Three of these stand in a row in each relay, 900,000 a year in all, and each carries one fixed contact at 10 A. Measured from the contact's centre, the top of the plastic deck that holds the post lies 5.1 mm below, and the deck is 2.5 mm thick. The contact is a rivet with a 4 mm head and a 2 mm shank; a moving contact rests on it with 0.23 N. Posts are 8 mm apart with 1.1 mm barriers midway, and the cover's wall is 1.9 mm behind the contact's seat, of which the set rivet takes 0.36 mm beyond the post. Under the deck a stranded 0.85 mm² wire must be hooked on and soldered. Contact gaps are adjusted on assembly by bending the post.

Bending to adjust calls for a ductile metal that stays where it is put. Brass 0.8 mm thick does that, solders well and fits in front of the cover with the rivet's tail. It is pierced, blanked and nickel plated as a flat piece.

Above the deck the post is 4.8 mm wide, which surrounds the 4 mm contact and leaves about 1 mm to each barrier. At this width 0.23 N bends it by less than a micrometre, so the setting holds.

The tang narrows to 3.2 mm, and the shoulders this leaves rest on the deck. Below, a lug chiselled up from each edge locks it against the underside.

The tail runs 5.5 mm below the deck and ends in a 1.5 mm eye for the wire. Beside the eye 1.36 mm² of brass remains. Brass conducts about 28% as well as copper, so this equals 0.38 mm² of copper, less than the wire's own 0.85 mm². But the neck is only 1.5 mm long: it adds about 0.07 mΩ, which at 10 A makes 7 mW of heat.

The model, in OpenSCAD:

```openscad
// NC post. Origin at the contact's seat; the tail has a solder eye under the deck.

$fn = 96;

DECK_Z = 46.5;
DECK_T = 2.5;
POST_W = 4.8;
POST_T = 0.8;
POST_H = 7.6;
POST_TANG = 3.2;
NC_TAIL = 8;
SOLDER_EYE = 1.5;
DECK_TOP = DECK_Z + DECK_T;
IRON = 1.5;
HINGE_Z = 80.2;
SWING = 2.7;
CARRIER_T = 3.2;
BLADE_T = 0.3;
CONTACT_Y = -26.4;
CONTACT_SHANK = 2;
BUTTON = 0.8;
BLADE_Z = IRON + CARRIER_T;
BAR_Z = BLADE_Z + BLADE_T;
CONTACT_Z = HINGE_Z + CONTACT_Y * cos(SWING) + (BAR_Z + BUTTON) * sin(SWING);  // height of the contact's centre, with the relay's coil off

tail = NC_TAIL;
staked = true;
corner_r = 0.8;

foot = DECK_TOP - CONTACT_Z;

// A strip up from y = 0, with its two far corners rounded.
module strip(w, l, r) {
    hull() {
        translate([-w / 2, 0]) square([w, l - r]);
        for (x = [-1, 1])
            translate([x * (w / 2 - r), l - r]) circle(r);
    }
}

// A small rectangle on each edge of the tang, centred this far below the deck.
module stakes(drop) {
    for (x = [-1, 1])
        translate([x * POST_TANG / 2, foot - DECK_T - drop])
            square([0.8, 0.5], center = true);
}

module plan() {
    difference() {
        union() {
            translate([0, foot]) {
                strip(POST_W, POST_H, corner_r);
                mirror([0, 1]) strip(POST_TANG, tail, corner_r);
            }
            // a lug is chiselled up from each edge against the deck
            if (staked) stakes(0.25);
        }
        if (staked) stakes(0.75);
        circle(d = CONTACT_SHANK);
        translate([0, foot - tail + POST_TANG / 2]) circle(d = SOLDER_EYE);
    }
}

translate([0, 0, -POST_T])
    linear_extrude(POST_T) plan();
```
